Two flat cables are coiled side by side round a robot's forearm spindle and wind and unwind as it rolls. Thin partitions must keep each coil in its own space.

- Spindle: 66 across, with a groove 64 across and 1.5 wide for each partition. The partition has to be put on over the 66 diameter and then stay in its groove.
- Fixed cup round the coils: 120.6 inside. The partition turns inside it, ±180° at up to 225°/s, and must not rub.
- The cables slide against it edge on, dry, for the robot's life. It must not scrape or cut them.
- Each coil has only 0.5 of play along the spindle.
- Two per robot, 200 a year.

Cable edges rub on this part without grease, so it is acetal, which slides well dry. It is laser-cut from 1 mm sheet, which sits in the 1.5 groove with play and takes little length. Tumbling rounds the cut edges, so none of them scrapes the cables.

The disc is 119 across, which leaves 0.8 all round in the cup when both are centred. Its hole is 64.5: loose on the 64 groove floor, yet smaller than the 66 spindle, so it can't walk out.

A disc of 120 could rub on the cup. It can shift 0.25 sideways on the groove floor, and the cup can sit 0.2 off centre in its seat: 0.45 together, against a gap of 0.3. At 119 across, 0.35 is left at the worst, and the gap opposite, 1.25, is still too narrow for the 3 thick cables to slip through.

To get it on, the ring is cut through by one slit 0.6 wide. Sprung open there, it passes over the spindle and snaps shut in the groove, with no screw or glue. The slit runs beside the centre, 23 off it, and so crosses the ring at a slant.

The part in FreeCAD (millimetres):

```python
"""Roll divider. One stands between the two coils and one between coil and flange. Sprung open at its slanted slit, it snaps into a groove of the spindle."""

import math

import FreeCAD as App
import Part
from FreeCAD import Vector

SPINDLE_D = 66
CUP_WALL = 2
DIVIDER_T = 1
DIVIDER_SLIT = 0.6
DIVIDER_GROOVE_D = 64
TUBE_BEARING = (100, 125, 13)

CUP_R = TUBE_BEARING[1] / 2 - 0.2

outer_r = CUP_R - CUP_WALL - 0.8  # ring and cup can be 0.45 off centre together
inner_r = DIVIDER_GROOVE_D / 2 + 0.25
slit_y = 0.7 * SPINDLE_D / 2
low = slit_y - DIVIDER_SLIT / 2
high = slit_y + DIVIDER_SLIT / 2


def on_circle(r, y):
    """The point at height y on the right half of a circle about the origin."""
    return Vector(math.sqrt(r**2 - y**2), y, 0)


outer_high, outer_low = on_circle(outer_r, high), on_circle(outer_r, low)
inner_high, inner_low = on_circle(inner_r, high), on_circle(inner_r, low)

ring = Part.Wire([
    Part.Arc(outer_high, Vector(-outer_r, 0, 0), outer_low).toShape(),
    Part.LineSegment(outer_low, inner_low).toShape(),
    Part.Arc(inner_low, Vector(-inner_r, 0, 0), inner_high).toShape(),
    Part.LineSegment(inner_high, outer_high).toShape(),
])

result = Part.Face(ring).extrude(Vector(0, 0, DIVIDER_T))
Part.show(result)
```
